The open end of a handlebar can cut a rider in a fall, so it has to be closed, and the closure must stay in under a 70 N pull.

The handlebar's bore is 17 mm or larger, depending on the make. Heights are from the outer face of an aluminium clamp ring round the bar's end. The ring has a lip 1 mm thick with a 24.8 mm opening; behind the lip its bore is 27 mm. The grip's tube, with a 22.4 mm bore, ends at 2 mm and can press against your part. The bar may also reach up to there.

The part goes in before the ring and should be replaceable. It sees knocks, mud and frost. 50,000 pieces a year.

Since bar bores vary, a plug that grips the bore would be loose in some bars. I let the ring do the holding instead. A flange 1 mm thick and 26 mm across lies between the ring's lip and the end of the grip's tube. It is wider than the opening by 0.6 mm all round, and at 70 N its shear is only 70 / (2π x 12.4 x 1) = 0.9 MPa.

The face fills the opening with about 0.25 mm to spare and stays 0.2 mm below the ring's outer face, so the metal takes the scrapes. A plain shank, 16.6 mm across, enters any bore from 17 mm; it tapers to 16 mm at its end to find the hole. It centres the plug only in bores up to about 17.1 mm; in wider ones the ring's opening does.

It is moulded in polypropylene, which is tough and cheap. The grade must be an impact copolymer: the plain homopolymer turns brittle near 0 °C, and a knock in frost could crack the plug. The shank is hollow, and its wall is about 1.3 mm at the root, as thick as the face within it, to avoid sink marks. Round the shank the face is 1.8 mm thick, so a slight sink may show there.

The part in FreeCAD (millimetres):

```python
"""Bar plug."""

import FreeCAD as App
import Part
from FreeCAD import Vector

LEAD_IN = 0.3
LIP_R, LIP_H, PLUG_FLANGE, PLUG_FLANGE_R = 12.4, 1, 1, 13  # the outboard ring's lip keeps the bar plug
PLUG_R, PLUG_L, PLUG_WALL = 8.3, 8, 1.2  # enters handlebar bores from 17 mm
TUBE_END = LIP_H + PLUG_FLANGE

face, hollow = LIP_R - 0.25, PLUG_R - PLUG_WALL

points = [
    (0, 0.2),
    (face - 0.05, 0.2),
    (face, LIP_H),
    (PLUG_FLANGE_R, LIP_H),
    (PLUG_FLANGE_R, TUBE_END),
    (PLUG_R, TUBE_END),
    (PLUG_R - LEAD_IN, PLUG_L),
    (hollow, PLUG_L),
    (hollow - 0.15, PLUG_WALL + 0.3),
    (0, PLUG_WALL + 0.3),
]
profile = Part.makePolygon([Vector(r, 0, z) for r, z in points + points[:1]])

result = Part.Face(profile).revolve(Vector(0, 0, 0), Vector(0, 0, 1), 360)
Part.show(result)
```
